Each stage of a small drinking-water pump needs a wall between it and the stage before. It carries that stage's pressed cup and keeps it central in the casing.
- Casing bore: 122 mm, on the shaft axis.
- The cup, 104 mm outside, is spot welded to one face on a 90 mm circle. On the first stage an inlet ring 106.5 mm outside is welded to the other face; on the other two, six curved guide vanes are.
- The turning impeller neck, 33.6 mm outside, reaches into the central opening. A loose sealing ring, 43 mm outside, lies against the plate round it.
- Pressure across the plate: about 1 bar.
- Up to 4 m³/h flows back outside the cups, past the plate's edge.
- Air must escape on filling, at the top, 46 mm above the axis.
- 60,000 a year.

A flat blank does all of this, so I stamp it complete from 1 mm 304 sheet, openings included, in one compound die.

The disc is 109 mm across, enough to back both the cup and the inlet ring. Four lugs, 10 mm wide, reach out to 121.6 mm and centre it with 0.2 mm of clearance at each tip. A full disc would centre it too, but would block the return flow. Between the lugs about 2,100 mm² stays open, so 4 m³/h passes at roughly 0.5 m/s. Fillets of 1.5 mm ease the lug roots.

The 35.6 mm eye clears the turning neck by 1 mm all round and still leaves a 3.7 mm land for the sealing ring. The air hole is 1.5 mm. At 1 bar it leaks about 0.06 m³/h, roughly 1.5% of the flow.

The model, in FreeCAD:

```python
"""Stage plate."""

import math

import FreeCAD as App
import Part
from FreeCAD import Vector

SLEEVE_R = 63
SLEEVE_T = 2
PLATE_T = 1
CUP_R = 52
EYE_HOLE = 35.6
VENT_R = 46
VENT_D = 1.5

rim_r = CUP_R + 2.5
lug_r = 10 / 2
lug_x = SLEEVE_R - SLEEVE_T - 0.2 - lug_r  # centre of the lug's round end
fillet_r = 1.5

# One lug along +x, with its root fillets and the rim up to the next lug
fillet_y = lug_r + fillet_r
fillet_x = math.sqrt((rim_r + fillet_r) ** 2 - fillet_y ** 2)
centre = Vector(fillet_x, -fillet_y, 0)
root = centre * (rim_r / (rim_r + fillet_r))
to_corner = Vector(0, 1, 0) - centre * (1 / (rim_r + fillet_r))
to_corner.normalize()
middle = centre + to_corner * fillet_r
diagonal = rim_r * math.sqrt(0.5)

lug = [
    Part.Arc(root, middle, Vector(fillet_x, -lug_r, 0)).toShape(),
    Part.LineSegment(Vector(fillet_x, -lug_r, 0), Vector(lug_x, -lug_r, 0)).toShape(),
    Part.Arc(Vector(lug_x, -lug_r, 0), Vector(lug_x + lug_r, 0, 0), Vector(lug_x, lug_r, 0)).toShape(),
    Part.LineSegment(Vector(lug_x, lug_r, 0), Vector(fillet_x, lug_r, 0)).toShape(),
    Part.Arc(Vector(fillet_x, lug_r, 0), Vector(middle.x, -middle.y, 0), Vector(root.x, -root.y, 0)).toShape(),
    Part.Arc(Vector(root.x, -root.y, 0), Vector(diagonal, diagonal, 0), Vector(-root.y, root.x, 0)).toShape(),
]

edges = []
for angle in (45, 135, 225, 315):  # four lugs centre it in the sleeve
    edges += [e.rotated(Vector(0, 0, 0), Vector(0, 0, 1), angle) for e in lug]

plate = Part.Face(Part.Wire(edges)).extrude(Vector(0, 0, PLATE_T))
eye = Part.makeCylinder(EYE_HOLE / 2, PLATE_T + 2, Vector(0, 0, -1))
vent = Part.makeCylinder(VENT_D / 2, PLATE_T + 2, Vector(0, VENT_R, -1))

result = plate.cut(eye).cut(vent)
Part.show(result)
```
